- Turned by a micro servo, it swings one finger of a gripper and drives an equal crank the opposite way, 1:1.
- Datum: servo axis at the origin, finger pin at x = 35, top face z = 0.
- Partner gear: axis 27 away. In use it lies between 95 and 180 degrees round from the lever.
- Servo horn: two-arm, 19 x 7, 2 thick, its upper face at z = −3.8. M2.5 centre screw from above, screw hole at 7.
- Below: a fixed plate with its top at z = −6.3. Out to 9 from the servo axis it is sunk 2.3 deeper, for the point of the horn's 2.2 x 8 tapping screw.
- Pin: an M4 screw, fixed to the crank by a nut 2 thick. The finger's top is at z = −6.3.
- Torque: 0.3 N m, half of it passed to the partner; 0.49 at stall.
- Indoors, dry, to 35 °C. Needed: 300 a year.

An axis distance of 27 mm at 1:1 gives two 13.5 mm pitch radii. I take module 1.5 with 18 teeth, coarse enough for a filament print in PLA, with 0.3 mm backlash.

- Half the torque through the mesh is 0.15 / 0.0135 = 11 N on a tooth 5.6 mm wide.
- Only eight gaps are cut, 20 degrees apart from 80 to 220 degrees, which covers the 95 to 180 in use. The rest stays a plain disc.
- The lever is 4 mm thick, so nut and finger fit under it with 0.3 mm to spare. It is 6 mm wide at the pin and widens toward the disc. Even at 6 x 4 mm, the full 0.15 N m would give 6 MPa.
- The horn sits in a 1.8 mm deep pocket that fits its arms, under a 3.8 mm web.
- The gear's underside stays 0.7 mm off the plate.

It prints top face down, so the horn's pocket opens upward, with five walls to make the teeth solid.

CAD program (CadQuery, mm):

```python
"""Drive crank."""

from math import acos, cos, degrees, radians, sin, tan
import cadquery as cq

PLAY = 0.3
M4_HOLE, SMALL_HOLE = 4.3, 2.5  # clearance of an M4 screw; clearance of a 2.2 tapping screw
MICRO_OVER, MICRO_SCREW, MICRO_HUB = -12.5, 2.5, 7  # micro servo: M2.5 centre screw
HORN_INNER = 7
ARM_HORN_L = 19
HORN_KEY = (ARM_HORN_L + 0.4, MICRO_HUB + 0.4)
PLATE_T = 10
MODULE, TEETH, GAPS, FIRST_GAP, BACKLASH, GEAR_T = 1.5, 18, 8, 70, 0.3, 6  # teeth
DRIVE_GEAR_T = 5.6  # the servo sets this gear's height, so it runs further off the plate
CRANK_L, HEEL_ANGLE, LINK_T, LINK_W, EYE_D = 35, 66, 4, 6, 9
THIN_NUT_H = 2
GEAR_R = MODULE * TEETH / 2
PLATE_TOP = -LINK_T - THIN_NUT_H - PLAY
PLATE_UNDER = PLATE_TOP - PLATE_T
GRIP_HORN_Z = PLATE_UNDER - MICRO_OVER


def polar(r, angle):
    """The point at radius r and an angle in degrees."""
    return r * cos(radians(angle)), r * sin(radians(angle))


def tooth_gap(thickness):
    """The gap between two 20 degree involute teeth, centred on +x."""
    base, involute = GEAR_R * cos(radians(20)), lambda a: degrees(tan(a) - a)
    half = 90 / TEETH + degrees(BACKLASH / 4 / GEAR_R) - involute(radians(20))
    flank = [polar(r, half + involute(acos(base / r))) for r in (base, GEAR_R, GEAR_R + 1.1 * MODULE)]
    root = polar(GEAR_R - 1.25 * MODULE, half)
    low = [(x, -y) for x, y in flank]
    return (
        cq.Workplane("XY")
        .moveTo(*root)
        .lineTo(*flank[0])
        .threePointArc(flank[1], flank[2])
        .lineTo(GEAR_R + 2 * MODULE, 0)
        .lineTo(*low[2])
        .threePointArc(low[1], low[0])
        .lineTo(root[0], -root[1])
        .close()
        .extrude(-thickness)
    )


def crank(first_gap, thickness):
    """A toothed disc with its lever along +x."""
    tip, gap = GEAR_R + MODULE, tooth_gap(thickness)
    disc = cq.Workplane("XY").circle(tip).extrude(-thickness)
    for i in range(GAPS):
        disc = disc.cut(gap.rotate((0, 0, 0), (0, 0, 1), first_gap + i * 360 / TEETH))
    heel = polar(tip, -HEEL_ANGLE)
    lever = (
        cq.Workplane("XY")
        .polyline([(0, LINK_W / 2), heel, (CRANK_L, -LINK_W / 2), (CRANK_L, LINK_W / 2)])
        .close()
        .extrude(-LINK_T)
    )
    eye = cq.Workplane("XY").center(CRANK_L, 0).circle(EYE_D / 2).extrude(-LINK_T)
    return disc.union(lever.union(eye)).pushPoints([(CRANK_L, 0)]).hole(M4_HOLE)


# the horn is keyed in this pocket
pocket = cq.Workplane("XY", origin=(0, 0, GRIP_HORN_Z)).slot2D(*HORN_KEY).extrude(-GEAR_T)

result = (
    crank(FIRST_GAP + 180 / TEETH, DRIVE_GEAR_T)
    .cut(pocket)
    .pushPoints([(0, 0)])
    .hole(MICRO_SCREW + 0.4)
    .pushPoints([(HORN_INNER, 0)])
    .hole(SMALL_HOLE)
)
```
